Front half of the case of a toy's two-stick remote. Datum: the face, midway between the sticks; +y to the antenna, +z to the user.

- Sticks: pivots at x ±34, z -8; tilt 25° each way; domes of 14 mm radius, stems 6.7 mm thick.
- Four trim rockers, 22.3 mm from the stick axes, centred at 224.5° and 283° round the right stick, mirrored on the left. Each is 3.7 mm wide, spans 44°, and turns on 1.76 mm pins at z -3.2.
- Power slider: 13 x 7.6 mm at y -20.8, moving 4 mm along x. Behind the face it has a flange 9.8 mm wide, from 11 mm left of its middle to 2.3 mm right of it.
- Lamp: 3 mm, at y -4.5.
- Circuit board: front face at z -15; 2.2 mm screws at (±14.5, 0.5) and (±47.3, -11.5).
- Rear shell: meets at z -11; 2.2 mm screws at (±13.5, 9) and (±48.6, -41).
- Shoulder keys (x 26.5–43.5 each side) and an 11.2 mm antenna stub leave through the seam.
- Falls of 1.5 m. Width up to 140 mm. 100,000 a year.

Nearly every control meets this shell, so it should take them without screws or clips of their own. It is moulded in ABS with 1.6 mm walls, which suits falls and a child's grip.

- Each stick gets a round mound with an inner radius of 14.5 mm, which leaves 0.5 mm round the dome. A square opening of 19.4 mm lets the stem lean its full 25°.
- Rocker windows leave 0.2 mm on each long side. Behind each, a fork with open 1.9 mm slots takes the pins from the back, so rockers just drop in.
- The slider goes in from behind and runs in a recess 1 mm deep, which has a floor at its +x end. When the slider stands at that end, its flange closes the 4.4 mm left open at the other. The flange is wider than the opening, so it also keeps the slider in.
- Board and case screws go into posts from behind, so no screw shows on the face.
- Keys and stub lie in notches cut half into this shell. They are laid in, and closing the case traps them.
- A lip 0.8 mm high along the seam enters the rear shell and lines the halves up.

CAD program (FreeCAD, mm):

```python
"""Front shell."""

import math
import FreeCAD as App
import Part
from FreeCAD import Vector

DRAFT = 1.0
PLAY = 0.2  # round moulded pieces that move or drop in
LARGE = (2.2, 1.75, 2.5, 4.8)
SPIGOT = 0.6
LAMP_D = 3.0
CASE = 1.6
SEAM = -11.0
REMOTE_RIM = [(0, 16.6), (9, 16.6), (17, 16.8), (24, 19), (32, 20.4), (41, 18.8), (48, 13), (52.6, 2), (57.2, -14), (60.9, -30), (62.9, -45), (62.8, -57),
              (59.9, -66), (53.4, -70), (46, -67.8), (39, -61.5), (32, -54), (25, -48.4), (14, -45.2), (0, -44.5)]
REMOTE_FACE = [(0, 12.6), (9, 12.6), (17.6, 12.9), (25, 14.6), (32, 15.6), (39, 14.2), (44.2, 9.8), (47.6, 0.6), (50.4, -13), (52.6, -27), (54, -40), (54.4, -49),
               (53.9, -53.6), (52.6, -55), (50.4, -52.4), (45.6, -44.6), (38.4, -36.4), (29, -30.4), (15, -28), (0, -27.8)]
CREASE, CREASE_W, CREASE_DEPTH = [(24, -27), (42.5, -39.5), (53.6, -60.5)], 1.0, 0.5
STICK_X = 34.0
PIVOT_Z = -8.0
BEZEL_R, BEZEL_H, MOUND_R, GATE, GATE_CORNER = 16.6, 0.9, 16.1, 19.4, 4.5
DECK = [(19, 14.6), (10.2, -3), (8.6, -11), (5, -13.2)]
DECK_RISE, LAMP_Y = 0.8, -4.5
DECK_BAR, DECK_BAR_Y, GROOVE = (17.4, 2.4), 1.3, 0.5
SHIELD = [(11.5, 0.2), (6.8, -3.2), (3.4, -8.5), (3, -14)]  # its edge beside the lamp
ROCKER_R = 22.3
ROCKER_W = 3.7
ROCKER_ARC = 44
ROCKER_ANGLES = (224.5, 283)
TRUNNION_D = 1.8
TRUNNION_Z = -3.2
SLIDER_Y, SLIDER, SLIDER_TRAVEL, SLIDER_SINK = -20.8, (13.0, 7.6), 4.0, 1.0
SHOULDER_X = (26.5, 43.5)
SHOULDER_Z = (-13.9, -8.1)
STUB_BASE_D = 11.2
STUB_Y = (12.2, 13.5, 17.4, 20.6, 30.2)
PCB_Z = -15.0
PCB_HOLES = [(s * x, y) for s in (1, -1) for x, y in ((14.5, 0.5), (47.3, -11.5))]
CASE_SCREWS = [(s * x, y) for s in (1, -1) for x, y in ((13.5, 9), (48.6, -41))]
STEP_RIM, STEP_H, STEP_PLAY = 0.9, 0.8, 0.05  # the stepped lip along the seam
CASE_POST_D = 4.6

ORIGIN, X_AXIS, Z_AXIS = Vector(0, 0, 0), Vector(1, 0, 0), Vector(0, 0, 1)


def polar(r, angle):
    return r * math.cos(math.radians(angle)), r * math.sin(math.radians(angle))


def all_round(half):
    """The closed outline of which half is given, mirrored about y."""
    return [*half, *((-x, y) for x, y in half[-2:0:-1])]


def spacing(points):
    parameters = [0.0]
    for a, b in zip(points, [*points[1:], points[0]]):
        parameters.append(parameters[-1] + math.dist(a[:2], b[:2]) ** 0.8)
    return parameters


def inward(points, k):
    """Unit vector into a clockwise outline at its point k."""
    a, b, c = (Vector(*points[(k + i) % len(points)]) for i in (-1, 0, 1))
    along = (b - a).normalize() * (c - b).Length + (c - b).normalize() * (b - a).Length
    return Vector(along.y, -along.x, 0).normalize()


def skin(net, wall=0.0, start=1):
    """A solid lofted through closed contours, from the rim to a flat crown, or the same lying deeper by wall; its surface closes at knot start."""
    rim, crown, wires = net[0], net[-1], []
    for contour in net:
        points = []
        for k, (p, a, b) in enumerate(zip(contour, rim, crown)):
            run, rise = math.dist(p[:2], a[:2]) / math.dist(b[:2], a[:2]), (p[2] - a[2]) / abs(b[2] - a[2])
            points.append(Vector(*p) + (inward(rim, k) * (1 - run) - Vector(0, 0, rise)) * wall)
        curve = Part.BSplineCurve()
        curve.interpolate(Points=points, PeriodicFlag=True, Parameters=spacing(rim))
        if start > 1:
            curve.setOrigin(start)
        wires.append(Part.Wire([curve.toShape()]))
    return Part.makeLoft(wires, True, False, False, 8)


def pillow_net(rim, crown, z0, z1):
    """Contours of a cushion that leaves its rim steeply and runs out into its flat crown."""
    net = []
    for t in (k / 7 for k in range(8)):
        weights = (3 * t * (1 - t) ** 2, 3 * t * t * (1 - t), t**3)
        run, rise = (sum(w * p for w, p in zip(weights, pulls)) for pulls in ((0.04, 0.38, 1), (0.56, 0.96, 1)))
        net.append([(a[0] + (b[0] - a[0]) * run, a[1] + (b[1] - a[1]) * run, z0 + (z1 - z0) * rise) for a, b in zip(rim, crown)])
    return net


def cone(d0, d1, z0, z1, at=(0, 0)):
    """A drafted post or pin, d0 across at z0 and d1 at z1."""
    return Part.makeCone(d0 / 2, d1 / 2, z1 - z0, Vector(*at, z0))


def post(d, tip, root, at=(0, 0), draft=DRAFT):
    """A round post, d across at the height of its tip, that widens toward its root."""
    return cone(d, d + 2 * abs(root - tip) * math.tan(math.radians(draft)), tip, root, at)


def pilot(d, mouth, floor, at):
    """A drafted hole, d across where a screw forms its thread."""
    return cone(d + 0.05, d + 0.05 - abs(floor - mouth) / 50, mouth, floor, at)


def rib(length, width, tip, root, at=(0, 0), draft=DRAFT):
    """A rectangular rib, length x width at the height of its tip, that widens toward its root."""
    grow = 2 * abs(root - tip) * math.tan(math.radians(draft))
    x0, y0, x1, y1 = length / 2, width / 2, (length + grow) / 2, (width + grow) / 2
    wedge = Part.makeWedge(-x0, tip, -y0, -y1, -x1, x0, root, y0, y1, x1)  # rises along y
    return wedge.rotated(ORIGIN, X_AXIS, 90).translated(Vector(*at, 0))


def block(xs, ys, zs):
    (x0, x1), (y0, y1), (z0, z1) = sorted(xs), sorted(ys), sorted(zs)
    return Part.makeBox(x1 - x0, y1 - y0, z1 - z0, Vector(x0, y0, z0))


def both(size):
    return -size / 2, size / 2


def level(points, z):
    return [Vector(x, y, z) for x, y in points]


def prism(points, z, height):
    """An upright prism on a polygon."""
    return Part.Face(Part.makePolygon(level([*points, points[0]], z))).extrude(Vector(0, 0, height))


def round_corners(solid, radius):
    """Fillets the upright edges of a prism."""
    return solid.makeFillet(radius, [e for e in solid.Edges if e.BoundBox.ZLength > 0.5])


def mirrored(shape):
    return shape.mirror(ORIGIN, X_AXIS)


def front_body(wall=0.0, start=1):
    return skin(pillow_net(all_round(REMOTE_RIM), all_round(REMOTE_FACE), SEAM, 0), wall, start)


STICKS = [(-STICK_X, 0), (STICK_X, 0)]
ROCKERS = [(s * STICK_X, angle if s > 0 else 180 - angle) for s in (-1, 1) for angle in ROCKER_ANGLES]  # x of its stick, angle round it
RECESS = (SLIDER[0] + SLIDER_TRAVEL + 4 * PLAY, SLIDER[1] + 3 * PLAY)


def sector(r, width, arc, z, height):
    """A prism with a rocker's outline: a piece of a ring about the origin, centred on +x."""
    outer = level([polar(r + width / 2, a) for a in (-arc / 2, 0, arc / 2)], z)
    inner = level([polar(r - width / 2, a) for a in (arc / 2, 0, -arc / 2)], z)
    outline = Part.Wire([
        Part.Arc(*outer).toShape(),
        Part.LineSegment(outer[2], inner[0]).toShape(),
        Part.Arc(*inner).toShape(),
        Part.LineSegment(inner[2], outer[0]).toShape(),
    ])
    return round_corners(Part.Face(outline).extrude(Vector(0, 0, height)), min(1.0, width / 3))


def at_rockers(shape):
    return [shape.rotated(ORIGIN, Z_AXIS, angle).translated(Vector(x, 0, 0)) for x, angle in ROCKERS]


def seam_notches():
    """Openings for the shoulder keys and the antenna stub, half in each shell."""
    keys = [block((s * (SHOULDER_X[0] - PLAY), s * (SHOULDER_X[1] + PLAY)), (13.5, 24), (SHOULDER_Z[0] - PLAY, SHOULDER_Z[1] + PLAY / 2)) for s in (1, -1)]
    return [*keys, Part.makeCylinder(STUB_BASE_D / 2 + 0.05, 6, Vector(0, STUB_Y[1] + 5.5, SEAM), Vector(0, -1, 0))]


def seam_step(inset, depth):
    """All that lies within the rim by more than inset, from the seam down."""
    base = min(front_body(inset).Faces, key=lambda f: f.CenterOfMass.z)
    return base.extrude(Vector(0, 0, -depth))


def front_openings():
    """Stick gates, rocker windows, the slider's opening and the lamp's hole."""
    gate = round_corners(block(both(GATE), both(GATE), (BEZEL_H + 0.1, BEZEL_H + 0.1 + MOUND_R)), GATE_CORNER)
    gates = [gate.translated(Vector(*at, 0)) for at in STICKS]
    window = sector(ROCKER_R, ROCKER_W + 2 * PLAY, ROCKER_ARC + 2.4, -CASE, 4)
    slot = block((-RECESS[0] / 2, RECESS[0] / 2 - SLIDER_TRAVEL), (SLIDER_Y - RECESS[1] / 2, SLIDER_Y + RECESS[1] / 2), (-CASE, 1))
    return [*gates, *at_rockers(window), slot, Part.makeCylinder((LAMP_D + 0.3) / 2, CASE + 2, Vector(0, LAMP_Y, -CASE))]


def make_deck():
    deck_outline = [*DECK, *((-x, y) for x, y in DECK[::-1])]
    deck = round_corners(prism(deck_outline, -3, 5), 1.5)
    # the cushion's surface closes at the front, clear of the deck
    deck = deck.common(front_body(start=len(REMOTE_RIM)).translated(Vector(0, 0, DECK_RISE)))
    # sunk field, the facets beside the lamp's shield, and a groove round the bar between them
    z = DECK_RISE / 2
    field = prism([(-13.5, 12), (-9, 3), (9, 3), (13.5, 12)], z, 1)
    edge = Part.Arc(*level(SHIELD[:3], z)).toShape()
    rest = Part.makePolygon(level([*SHIELD[2:], (SHIELD[0][0] + 2, SHIELD[3][1]), SHIELD[0]], z))
    facet = Part.Face(Part.Wire([edge, *rest.Edges])).extrude(Vector(0, 0, 1))
    groove = block(both(DECK_BAR[0] + 2 * GROOVE), both(DECK_BAR[1] + 2 * GROOVE), (z, z + 1))
    bar = round_corners(block(both(DECK_BAR[0]), both(DECK_BAR[1]), (z, z + 1)), 0.3)
    groove = groove.cut(bar).translated(Vector(0, DECK_BAR_Y, 0))
    return deck.cut(field.fuse(groove).removeSplitter()).cut([facet, mirrored(facet)])


def make_mound():
    foot = math.sqrt(MOUND_R**2 - (0.3 - PIVOT_Z) ** 2)  # radius at which the dome leaves the bezel
    profile = [(0, -7), (BEZEL_R + 0.4, -7), (BEZEL_R + 0.1, BEZEL_H - 0.5), (BEZEL_R - 0.4, BEZEL_H), (BEZEL_R - 1.3, BEZEL_H), (BEZEL_R - 1.9, 0.3), (foot, 0.3)]
    points = [Vector(x, 0, z) for x, z in profile]
    top = Vector(0, 0, PIVOT_Z + MOUND_R)
    x, z = polar(MOUND_R, 60)
    dome = Part.Arc(points[-1], Vector(x, 0, PIVOT_Z + z), top).toShape()
    axis = Part.LineSegment(top, points[0]).toShape()
    return Part.Face(Part.Wire([*Part.makePolygon(points).Edges, dome, axis])).revolve(ORIGIN, Z_AXIS, 360)


def make_crease(body):
    start, middle, end = CREASE
    bend = (middle[0] - CREASE_W * 0.7, middle[1] - CREASE_W * 0.7)
    arcs = [Part.Arc(*level(points, -8)).toShape() for points in ((start, middle, end), (end, bend, start))]
    crease = Part.Face(Part.Wire(arcs)).extrude(Vector(0, 0, 9))
    return crease.cut(body.translated(Vector(0, 0, -CREASE_DEPTH)))


def make_forks():
    """Each carries a rocker's trunnions."""
    r = (TRUNNION_D + 0.1) / 2
    bearing = Part.Arc(Vector(0, -r, TRUNNION_Z), Vector(0, 0, TRUNNION_Z + r), Vector(0, r, TRUNNION_Z)).toShape()
    mouth = Part.makePolygon([Vector(0, y, z) for y, z in ((r, TRUNNION_Z), (r, TRUNNION_Z - 4), (-r, TRUNNION_Z - 4), (-r, TRUNNION_Z))])
    slot = Part.Face(Part.Wire([bearing, *mouth.Edges])).extrude(Vector(2 * ROCKER_R, 0, 0))
    forks = []
    for s in (1, -1):
        cheek = rib(1.4, 5, TRUNNION_Z - 1.2, -CASE + 0.3, (ROCKER_R + s * (ROCKER_W / 2 + PLAY + 0.8), 0))
        forks += at_rockers(cheek.cut(slot))
    return forks


def make_front_shell():
    body = front_body()
    deck, mound, crease = make_deck(), make_mound(), make_crease(body)
    # enters the rear shell's rim
    lip = seam_step(STEP_RIM + STEP_PLAY, STEP_H).cut(seam_step(CASE - 0.02, STEP_H))
    lip = lip.cut(block(both(STUB_BASE_D + 1), (0, STUB_Y[-1]), (SEAM, SEAM - STEP_H)))

    shell = body.fuse([deck, *(mound.translated(Vector(*at, 0)) for at in STICKS)])
    shell = shell.cut([crease, mirrored(crease)])
    shell = shell.cut(front_body(CASE))
    shell = shell.cut([Part.makeSphere(MOUND_R - CASE, Vector(x, y, PIVOT_Z)) for x, y in STICKS])
    # the slider's recess has a floor at its +x end; at the other the slider's flange closes it
    shell = shell.fuse(rib(SLIDER_TRAVEL + CASE, RECESS[1] + 2 * CASE, -SLIDER_SINK - CASE, -CASE + 0.3, ((RECESS[0] - SLIDER_TRAVEL + CASE) / 2, SLIDER_Y), draft=0))
    shell = shell.cut(block(both(RECESS[0]), (SLIDER_Y - RECESS[1] / 2, SLIDER_Y + RECESS[1] / 2), (-SLIDER_SINK, -SLIDER_SINK + 2)))
    # forks and posts
    shell = shell.fuse([*make_forks(), *lip.Solids])
    for tip, places in ((PCB_Z, PCB_HOLES), (SEAM - SPIGOT, CASE_SCREWS)):
        shell = shell.fuse([post(CASE_POST_D, tip, -CASE + 0.5, at) for at in places])
        shell = shell.cut([pilot(LARGE[1], tip, -CASE, at) for at in places])
    shell = shell.cut([*front_openings(), *seam_notches()])
    shell = shell.cut(cone(LAMP_D - 0.3, LAMP_D + 2, -0.3, DECK_RISE, (0, LAMP_Y)))
    return shell.removeSplitter()


result = make_front_shell()
Part.show(result)
```
